A battery pack of 205 g lies in a scrubbing robot between the chassis floor and a screwed-down deck. It must not rattle when the robot bumps into walls all day, nor be pinched hard.

The pack is 37.6 mm wide, 37.6 mm high and 69 mm long: two by two round cells in a sleeve, so its top and bottom each have two crests, 18.8 mm apart, running lengthwise. When the deck is down, 1.4 mm remains above the pack and 1.4 mm below it. Ribs on the chassis floor stand close round the pack's sides and ends, so stay within its outline.

Fill both gaps with the same part, which has to stay in place during assembly. The space is dry. That makes 40,000 a year.

Self-adhesive foam does this with one flat piece: it takes up tolerances and presses gently. It is cut from strip on a steel-rule die.

The pad is 2 mm thick, so the 1.4 mm gap squeezes it by 30%. That keeps the pack under light pressure from both sides even if the gap varies by a few tenths.

The cells' crests lie 9.4 mm either side of the middle. At 30 mm wide, the pad reaches 5.6 mm beyond each, and its 60 mm length supports most of the cells. It ends about 4 mm inside the pack's outline all round, clear of the ribs. Corners of 2 mm radius peel less easily than sharp ones. The foam's lasting pressure after long squeezing is still to be tested.

The part in OpenSCAD (millimetres):

```openscad
// Battery pad.

$fn = 96;

PAD = [30, 60, 2];
PAD_R = 2;

module rounded_rectangle(size, r) {
    offset(r = r)
        square([size[0] - 2 * r, size[1] - 2 * r], center = true);
}

linear_extrude(height = PAD[2])
    rounded_rectangle([PAD[0], PAD[1]], PAD_R);
```
